After a vacuum pump has stopped, its user lets air in by turning this screw with the fingers, and it should open within two turns. It works in a G 1/8 port, threaded 15 mm deep, whose mouth has a recess 14 mm wide and 1.5 mm deep with an O-ring of 10 mm bore and 2 mm cord; air must pass from there to the passage behind the thread. The port lies 29.5 mm behind the pump's front, in a pocket of 16 mm radius, and a moulded knob is to sit on the screw from 35 mm outward from the port's face. In use the screw must seal against 1 bar and stay put.

One turned piece in 304 stainless steel seals, opens and carries the knob. Its 16.5 mm collar covers the recess and meets the metal around it, so the O-ring is always squeezed by 0.5 mm, or 25%. With a pitch of 0.907 mm the ring is free after about 0.6 of a turn.

Air then passes under the collar into a 1.5 mm cross hole and leaves through a 3 mm bore along the thread. The cross hole lies in a relief behind the collar, inside the ring, so it is shut off when the screw is closed. It also throttles the inflow.

The thread is 10.5 mm long and its friction holds the screw. The collar runs on to 44 mm from the port's face, which carries the knob out of the pocket and gives it 9 mm to hold. If those 9 mm were smooth, only the shrinkage of the plastic would grip them, and as that slackens the knob could slip round or pull off. So the collar has a straight knurl of 0.8 mm pitch from 37 to 42 mm from the port's face, and the knob is moulded over it. The teeth pass on the turning of the fingers, and the full collar at both ends of them holds the knob against a pull. This band is turned down to 15.9 mm before it is knurled, so the teeth rise to 16.3 mm and stay below the 16.5 mm on which the mould closes.

The model, in FreeCAD:

```python
"""Vent screw."""

import FreeCAD as App
import Part
from FreeCAD import Vector

G18 = 9.73
KNOB_H = 12
KNOB_WALL = 3
KNOB_Z = 35
PORT_L = 13
COLLAR_R = 8.25
PORT_END = [(4.2, -PORT_L), (G18 / 2, 0.7 - PORT_L), (G18 / 2, 0), (COLLAR_R, 0)]
PORT_RELIEF = (4.2, -2.5, 2.5)
VENT_HEAD, VENT_BORE, VENT_CROSS = KNOB_Z + KNOB_H - KNOB_WALL, 3, 1.5
VENT_SCREW = [*PORT_END, (COLLAR_R, VENT_HEAD - 0.5), (COLLAR_R - 0.5, VENT_HEAD)]
# Straight knurl of 0.8 pitch under the knob, rolled on a band turned down to 15.9
KNURL_TEETH, KNURL_TIP, KNURL_ROOT, KNURL_Z, KNURL_H = 64, 8.15, 7.75, 37, 5


def section(outside):
    """Half the section of a solid turned piece."""
    corners = [*outside, (0, outside[-1][1]), (0, outside[0][1])]
    points = [Vector(r, 0, z) for r, z in corners]
    return Part.Face(Part.makePolygon([*points, points[0]]))


def groove(root, low, width, mouth):
    base = Vector(0, 0, low)
    return Part.makeCylinder(mouth, width, base).cut(Part.makeCylinder(root, width, base))


def knurl():
    """What the knurled band leaves free for the knob's plastic."""
    corners = []
    for k in range(2 * KNURL_TEETH):
        turn = App.Rotation(Vector(0, 0, 1), 180 * k / KNURL_TEETH)
        corners.append(turn.multVec(Vector(KNURL_ROOT if k % 2 else KNURL_TIP, 0, KNURL_Z)))
    teeth = Part.Face(Part.makePolygon([*corners, corners[0]])).extrude(Vector(0, 0, KNURL_H))
    return Part.makeCylinder(COLLAR_R + 1, KNURL_H, Vector(0, 0, KNURL_Z)).cut(teeth)


part = section(VENT_SCREW).revolve(Vector(0, 0, 0), Vector(0, 0, 1), 360)
part = part.cut(groove(*PORT_RELIEF, COLLAR_R))
part = part.cut(knurl())
part = part.cut(Part.makeCylinder(VENT_BORE / 2, PORT_L, Vector(0, 0, -PORT_L)))
part = part.cut(
    Part.makeCylinder(VENT_CROSS / 2, G18, Vector(-G18 / 2, 0, PORT_RELIEF[1] / 2), Vector(1, 0, 0))
)

result = part.removeSplitter()
Part.show(result)
```
